- This piece ends a braced side panel of a lifting tower, joins it to a rear post, and carries a position sensor.
- Datum: the post's centre line, and the panel's lower edge. The post's face is 80 mm wide. M12 bolts cross the post on its centre line at heights 170, 465, 865 and 1160.
- Panel tubes end on it: 80 x 80 mm at heights 1270 to 1350; 60 x 60 mm at 0 to 60, 10 mm outboard; 35 mm braces at 580 and 750.
- The sensor, 40 mm thick, has two M4 screws 40 mm apart in height, 64 mm behind its sensing face. It looks inboard at height 1080. The passing carriage's face is 87 mm inboard of the centre line; the gap must be 12 mm.
- Load: the post leans on the panel with about 0.6 kN.
- Needed: 20 a year. Dry hall.

The panel has to come off the post, yet its tubes need something to be welded to. One long flat does both: 80 x 1350 mm, as wide as the post and as high as the panel, laser-cut from 8 mm S235. The post leans against it, so the 0.6 kN passes by contact over the whole face and the bolts mainly keep the joint closed.

Four 13.5 mm holes take the M12 bolts with room for welding error. They stay about 90 mm from the edges of the brace joints, so a spanner reaches the nuts.

The sensor's place follows from its gap: 87 - 12 - 64 = 11 mm inboard of the centre line. Two M4 threads sit there at heights 1060 and 1100, drilled and tapped in a jig. Eight millimetres is two thread diameters, so the sensor needs no nuts behind the plate, where the post would be in their way.

The part in build123d (millimetres):

```python
"""Sensor flat, lying on the side that meets the post: x runs inboard from the post's centre line, y up from the panel's lower edge."""

from collections import namedtuple
from math import cos, pi, radians, sin
from build123d import *

RIGHT = (1, 0, 0)
REAR = (0, 1, 0)
FRONT = (0, -1, 0)
UP = (0, 0, 1)
DOWN = (0, 0, -1)
SIDES = (-1, 1)
STANDING = (Align.CENTER, Align.CENTER, Align.MIN)
Tube = namedtuple("Tube", "w h wall")  # EN 10219 hollow section with a corner radius of twice the wall, or a channel or angle
Bore = namedtuple("Bore", "kind d at along depth")  # drill, tap or blind (tapped)
Chain = namedtuple("Chain", "pitch roller height width tooth rows teeth tip_d")
PITCH = {3: 0.5, 4: 0.7, 6: 1, 8: 1.25, 10: 1.5, 12: 1.75, 14: 2, 16: 2, 20: 2.5, 25: 1.5}  # M25 x 1.5 is the conduit thread of EN 60423
CLEAR = {3: 3.4, 4: 4.5, 5: 5.5, 6: 6.6, 8: 9, 10: 11, 12: 13.5, 16: 17.5}
VENT_D = 6
TOWER_W = 1760
TOWER_H = 3920
REAR_Y = 820
POST = Tube(80, 80, 3)
REAR_POST = Tube(80, 100, 4)
RAIL = Tube(60, 60, 3)
FLAT_T = 8
MID_BEAM_Z = 2375
MID_RAIL_Z = 2600
PANEL_BOLT_Z = (2740, 3035, 3435, 3730)
STUD_DY = 72
FLOOR_T = 20
FLOOR_HOLE_D = 14
FLOOR_HOLE_AT = (42, 95)
POST_X = (TOWER_W - POST.w) / 2
INNER_X = TOWER_W / 2 - POST.w
INNER_REAR = REAR_Y - REAR_POST.h
FLAT_Z = MID_RAIL_Z - RAIL.h / 2
GUIDE = Tube(65, 30, 6)
GUIDE_LUG_T = 12
STOP_T = 20
BUFFER_X = 753
GUIDE_Y = INNER_REAR + GUIDE.w / 2
HOIST_CHAIN = Chain(25.4, 15.88, 21, 36, 16, (0,), 18, 157)  # ISO 606 16B-1
HOIST_R = HOIST_CHAIN.pitch / 2 / sin(pi / HOIST_CHAIN.teeth)
HOIST_X, HOIST_Y, HOIST_Z = -HOIST_R, 782.5, 3720
SHEET_T = 2
GUARD_Y = 744
TOP_GUARD_SCREW = (112, 70)
TENSION_T = 12
IDLER_W = 24
TENSION_Y = REAR_Y - TENSION_T
AXLE_COLLAR_L = TENSION_Y - HOIST_Y - IDLER_W / 2
AXLE_SLEEVE_L = HOIST_Y - IDLER_W / 2 - GUARD_Y - SHEET_T
AXLE_L = AXLE_COLLAR_L + IDLER_W + AXLE_SLEEVE_L - 1
BEAM = Tube(70, 70, 4)
LOWER_Z = 1540
ARM_X = 625
SIDE_X = 741
SIDE_T = 12
ROLLER_Z = (1370, 2130)
ROLLER_SCREWS = [(a * 15, b * 20) for a in SIDES for b in SIDES]  # unscrewed, a roller slides along the guide past the side plate and lifts out
ROLLER_LEAN = 0.25  # the overhung load puts the lower rollers on the guides' rear flanges and the upper on the front ones
ROLLERS = [(GUIDE_Y - k * ROLLER_LEAN, z) for k, z in zip(SIDES, ROLLER_Z)]
LUG_T = 20
ANCHOR_DX = 30
ANCHOR_DZ = 35
ANCHOR_H = 40
ANCHOR_PIN_D = 8.4
ANCHOR_SCREWS = [(a * ANCHOR_DX, b * ANCHOR_DZ) for a in SIDES for b in SIDES]
BEAM_UNDER = LOWER_Z - BEAM.h / 2
SHAFT_D, SHAFT_WALL, SHAFT_Z = 48.3, 4, 1465  # EN 10220 tube
BUSH_L = 20
BALL_L = 25
JOURNAL_IN = 12
COLLAR_L = 22
HANGER_L = 50
HANGER_Y = (-490, 716)
HANGER_DX = 19
HOOK_LEAN = 15
LEVER_L = 220
LEVER_T = 20
CYLINDER_OUT = 460
HANGER_RISE = BEAM_UNDER - SHAFT_Z
BALL_OUT = (BALL_L - BUSH_L) / 2
COLLAR_Y = [y - k * (HANGER_L / 2 + BALL_OUT) for k, y in zip(SIDES, HANGER_Y)]
SHAFT_FRONT, SHAFT_REAR = COLLAR_Y[0] + COLLAR_L, COLLAR_Y[1] - COLLAR_L
SHAFT_L = SHAFT_REAR - SHAFT_FRONT
LEAN_SIN, LEAN_COS = sin(radians(HOOK_LEAN)), cos(radians(HOOK_LEAN))
PIN_X, PIN_Z = ARM_X - LEVER_L * LEAN_SIN, SHAFT_Z + LEVER_L * LEAN_COS
PIVOT_X = PIN_X - CYLINDER_OUT
SENSOR_RAIL_X = 120
SENSOR_RAIL_SCREW_Y = 860
TOP_SENSOR_Z = 3650
TOP_SENSOR_DZ = 20
TOP_SENSOR_REACH = 64
SENSOR_ROD_D = 14
SENSOR_PAD_T = 15
SWITCH_GAP = 12
SWITCH_DX = 15
TOP_SENSOR_X = -SIDE_X - SIDE_T - SWITCH_GAP - TOP_SENSOR_REACH  # it faces the outside of the left side plate
TROUGH = Tube(35, 35, 2)
TROUGH_X = 714
TROUGH_Z = 2240
TROUGH_SCREW_Z = (MID_BEAM_Z, 3585)
CONDUIT_D = 28
TROUGH_CORNER = CONDUIT_D / 2 + TROUGH.wall
LEG_PLATE_T = 20
WHEEL_BOLT_HOLE = 10.5
DRIVE_Z = 775
SNUB_DX = 102
SNUB_Z = 850
APRON_T = 15
BEARING_BOLTS = 117
STOP_SENSOR_TILT = 45
STOP_SENSOR_DX = 12.7
STOP_SENSOR_OUT = 31
STOP_BRACKET_T = 3


def at(x=0, y=0, z=0, up=UP, across=None):
    """A place whose z points along up and whose x points along across."""
    return Plane((x, y, z), across or (REAR if abs(up[0]) == 1 else RIGHT), up).location


def drill(bores):
    """Cuts holes in the piece that is being built."""
    for kind, d, start, along, depth in bores:
        with Locations(at(*start, along)):
            Cylinder(d / 2, depth, align=STANDING, mode=Mode.SUBTRACT)
            if kind == "blind":
                Cylinder((d - PITCH[d]) / 2, depth + 3 * PITCH[d], align=STANDING, mode=Mode.SUBTRACT)


def plate_bores(kind, d, thickness, points):
    return [Bore(kind, d, (x, y, thickness), DOWN, thickness) for x, y in points]


def plate(width, length, thickness, corner, holes=(), bores=(), centre=(0, 0)):
    """A rectangular plate with cut holes (d, x, y) and drilled ones."""
    with BuildPart() as part:
        with BuildSketch():
            with Locations(centre):
                RectangleRounded(width, length, corner)
            for d, x, y in holes:
                with Locations((x, y)):
                    Circle(d / 2, mode=Mode.SUBTRACT)
        extrude(amount=thickness)
        drill(bores)
    return part.part


BORES = {
    "floor_plate": plate_bores("tap", 16, FLOOR_T, [(0, k * STUD_DY) for k in SIDES]) + plate_bores("drill", FLOOR_HOLE_D, FLOOR_T, [(k * FLOOR_HOLE_AT[0], k * FLOOR_HOLE_AT[1]) for k in SIDES]),
    "sensor_pad": plate_bores("tap", SENSOR_ROD_D, SENSOR_PAD_T, [(0, 0)]),
    "sensor_flat": plate_bores("tap", 4, FLAT_T, [(TOP_SENSOR_X + POST_X, TOP_SENSOR_Z + k * TOP_SENSOR_DZ - FLAT_Z) for k in SIDES]),
    "hoist_plate": plate_bores("tap", 6, FLAT_T, [(HOIST_X + k * TOP_GUARD_SCREW[0], TOP_GUARD_SCREW[1]) for k in SIDES] + [(TROUGH_X, TROUGH_SCREW_Z[1] - HOIST_Z)]),
    "hoist_flange": plate_bores("tap", 6, FLAT_T, [(SENSOR_RAIL_X, SENSOR_RAIL_SCREW_Y - REAR_Y - FLAT_T)]),
    "stop_plate": plate_bores("tap", 10, STOP_T, [(BUFFER_X - INNER_X, 0)]),
    "switch_bracket": plate_bores("tap", 4, FLAT_T, [(k * SWITCH_DX, 0) for k in SIDES]),
    "post_boss": [Bore("blind", 12, (0, 0, 0), UP, 24)],
    "stand_off": [Bore("blind", 4, (0, 0, 0), UP, 10)],
    "guide_lug": plate_bores("drill", CLEAR[12], GUIDE_LUG_T, [(0, 0)]),
    "spring_bracket": [Bore("tap", 8, (0, 0, 0), UP, FLAT_T)],
    "sensor_rail": [],
    "idler_axle": [Bore("blind", 10, (0, 0, AXLE_L), DOWN, 25)],
    "side_plate": plate_bores("drill", CLEAR[8], SIDE_T, [(y + dy - GUIDE_Y, z + dz - LOWER_Z) for y, z in ROLLERS for dy, dz in ROLLER_SCREWS]),
    "lug_plate": (plate_bores("tap", 16, LUG_T, [(s * PIVOT_X, PIN_Z - LOWER_Z) for s in SIDES])
                  + plate_bores("tap", 12, LUG_T, ANCHOR_SCREWS)),
    "chain_anchor": plate_bores("drill", CLEAR[12], ANCHOR_H, ANCHOR_SCREWS) + plate_bores("drill", ANCHOR_PIN_D, ANCHOR_H, [(0, k * 1.5 * HOIST_CHAIN.pitch) for k in SIDES]),
    "conduit_bracket": plate_bores("tap", 25, FLAT_T, [(0, 0)]),
    "cable_trough": [Bore("drill", CLEAR[6], (TROUGH_CORNER, 0, z - TROUGH_Z), REAR, TROUGH.wall) for z in TROUGH_SCREW_Z],
    "conduit_foot": plate_bores("tap", 25, FLAT_T, [(0, 0)]),
    "hanger": [Bore("blind", 8, (k * HANGER_DX, HANGER_RISE, HANGER_L / 2), FRONT, 14) for k in SIDES],
    "hook_shaft": [Bore("drill", VENT_D, (0, -SHAFT_D / 2, z), REAR, SHAFT_WALL + 1) for z in (JOURNAL_IN + VENT_D, SHAFT_L - JOURNAL_IN - VENT_D)],  # drains for plating
    "rear_journal": [Bore("blind", 10, (0, 0, 0), UP, 23)],
    "lever": plate_bores("tap", 16, LEVER_T, [(LEVER_L, 0)]),
    "leg_plate": plate_bores("tap", 20, LEG_PLATE_T, [(0, 0)]),
    "torque_tab": [Bore("blind", 10, (0, 0, 0), UP, 20)],
    "jack_lug": plate_bores("tap", 8, FLAT_T, [(0, 0)]),
    "stop_bracket": [Bore("tap", 3, (-STOP_BRACKET_T / 2, k * STOP_SENSOR_DX * cos(radians(STOP_SENSOR_TILT)), STOP_SENSOR_OUT + k * STOP_SENSOR_DX * sin(radians(STOP_SENSOR_TILT))),
                          RIGHT, STOP_BRACKET_T) for k in SIDES],
    "apron": plate_bores("tap", 14, APRON_T, [(k * BEARING_BOLTS / 2, 0) for k in SIDES]) + plate_bores("drill", WHEEL_BOLT_HOLE, APRON_T, [(-SNUB_DX, SNUB_Z - DRIVE_Z)]),
}
bores = BORES["sensor_flat"]

height = TOWER_H - FLAT_Z

result = plate(POST.w, height, FLAT_T, 3, [(CLEAR[12], 0, z - FLAT_Z) for z in PANEL_BOLT_Z], bores, (0, height / 2))
```
